- A lifting column needs a bed for its gear rack that runs true to the seats of its guide rails. The bare tube is not straight enough for the mesh.
- Rack: module 4, 1910 mm long, 40 wide. Sixteen M8 threads in its back at 120 pitch and two 8 mm dowel holes 960 apart, all centred on its length.
- Column: welded steel tube, 150 mm wide on this face, wall 4, corners R8. The rack's centre line runs 55 mm from the face's middle.
- The rack's screws come from inside the tube.
- Thrust along the rack: 5000 N peak, either way.
- The finished column is too long for the shop's mill. It can be pressed straight within 0.3 mm.
- 60 a year.

Since the column cannot be milled, the true face has to be a narrow strip that can be ground after welding. I saw a bright S235 flat to 1910 mm, weld it on, and grind it in the same set-up as the rail seats. It finishes at 5.5 mm and is then drilled through the rack's template.

It is 30 mm wide, not 40. At 40 it would run to the very side of the tube, over the rounded corner. At 30 its edge passes the flat by only 3 mm, where the corner has dropped 0.6 mm. The rack overhangs it by 5 mm on each side, with room for the weld underneath.

Sixteen 9 mm holes pass the screws. Two dowels, pressed into the strip, place the rack. If they alone took the peak thrust, the bearing stress would be 5000 / (2 x 8 x 5.5) = 57 N/mm².

The model, in OpenSCAD:

```openscad
// Rack seat.

$fn = 96;

CLEARANCE_M8 = 9;
DOWEL_D = 8;
DOWEL_PRESS = 0.03;
DOWEL_BORE = DOWEL_D - DOWEL_PRESS;  // reamed, in the piece that keeps the dowel
MODULE = 4;
TOOTH_PITCH = PI * MODULE;
RACK_TEETH = 152;
SEAT_W = 30;
SEAT_T = 5.5;
RACK_L = RACK_TEETH * TOOTH_PITCH;
RACK_HOLES = [for (k = [0:15]) [RACK_L / 2 + 120 * (k - 7.5), 0]];
RACK_DOWELS = pair(960, RACK_L / 2);

function pair(dx, x = 0, y = 0) = [[x - dx / 2, y], [x + dx / 2, y]];

module holes(d, points) {
    for (p = points)
        translate(p)
            circle(d = d);
}

translate([0, 0, -SEAT_T])
    linear_extrude(height = SEAT_T)
        difference() {
            translate([0, -SEAT_W / 2])
                square([round(RACK_L), SEAT_W]);
            holes(CLEARANCE_M8, RACK_HOLES);
            holes(DOWEL_BORE, RACK_DOWELS);
        }
```
